Two vacuum flanges, 124.8 mm apart between their back faces, need a flexible, gas-tight passage between them. We make 3,000 a year. Both flanges clamp to anchored ports, which must hold them apart against the vacuum's pull of 176 N.

Interfaces, measured from each back face:
- a round seat, 38.3 mm in diameter, runs 10.1 mm into the flange; the passage is welded at its far end;
- the seat's mouth is rounded to 1 mm;
- a collar 57 mm across stands at the back face, and the flexible part must stay below it.

Duty:
- clear bore at least 34 mm;
- 15 mm shorter, 10 mm longer, 20° of bend or 5 mm sideways, each alone;
- 5,000 strokes of 15 mm;
- at most 80 N to shorten it by 5 mm;
- full vacuum inside, and purging at 0.1 bar over atmosphere without bowing;
- dry gases, -20 to 150 °C;
- little bending may reach the welds.

Softness and stability set the ply. At 0.15 mm I estimate 3 N/mm, so a 5 mm squeeze takes about 15 N. Doubling the ply makes it eight times stiffer, 120 N, which is too much. At 0.1 mm it would bow at about 0.08 bar, below the purge pressure.

I hydroform it from seam-welded 316L tube, which is ductile when annealed and resists corrosion in dry gases. The bore is 37.9 mm and the crests are 56 mm, a ratio of 1.48 that forms in one operation and stays under the collars.

Twenty-three folds at 5.2 mm pitch share the travel: 15 mm is 0.65 mm each, against gaps of 2.45 mm. Crests and roots are round, with a mean radius of 1.3 mm, so bending has no sharp corner to gather in.

The unformed ends are straight necks 12.7 mm long. Of this, 10.1 mm fills the seat and 2.6 mm stands free. At 38.3 mm outside, the size of the seats, they would have no play to go in. So I make them 38.2 mm outside, which leaves 0.1 mm, and have them expanded tight in the seats before welding. Bending fades within a few millimetres, well before the weld.

CAD program (build123d, mm):

```python
"""Bellows. One ply, laid on its inside line; the necks enter the flanges at z = 0 and z = SPAN, and are drawn as made, before they are expanded tight."""

from build123d import *

LENGTH = 150  # face to face, unloaded
SEAT_D = 38.3  # in the flanges
RECESS_DEPTH = 2.5
FLANGE_L = 12.6
FOLDS = 23
CREST_D = 56
PLY = 0.15
NECK_PLAY = 0.1  # the necks go in this much under their seats
BORE_D = SEAT_D - NECK_PLAY - 2 * PLY  # clear through necks and roots
SEAT_L = FLANGE_L - RECESS_DEPTH
SPAN = LENGTH - 2 * FLANGE_L
PITCH = SPAN / (FOLDS + 1)  # half a pitch of each neck stands free between flange and first fold
FOLD_R = PITCH / 4
FOLD_WALL = (CREST_D - BORE_D) / 2 - PLY - 2 * FOLD_R

with BuildPart() as bellows:
    with BuildSketch(Plane.XZ):
        with BuildLine():
            edge = Line((BORE_D / 2, -SEAT_L), (BORE_D / 2, PITCH / 2))  # neck
            for _ in range(FOLDS):
                edge = JernArc(edge @ 1, (0, 1), FOLD_R + PLY / 2, -90)  # out of the root
                edge = PolarLine(edge @ 1, FOLD_WALL, 0)
                edge = JernArc(edge @ 1, (1, 0), FOLD_R - PLY / 2, 180)  # crest
                edge = PolarLine(edge @ 1, FOLD_WALL, 180)
                edge = JernArc(edge @ 1, (-1, 0), FOLD_R + PLY / 2, -90)  # into the root
            Line(edge @ 1, (BORE_D / 2, SPAN + SEAT_L))  # neck
            offset(amount=PLY, side=Side.RIGHT)
        make_face()
    revolve(axis=Axis.Z)

result = bellows.part
```
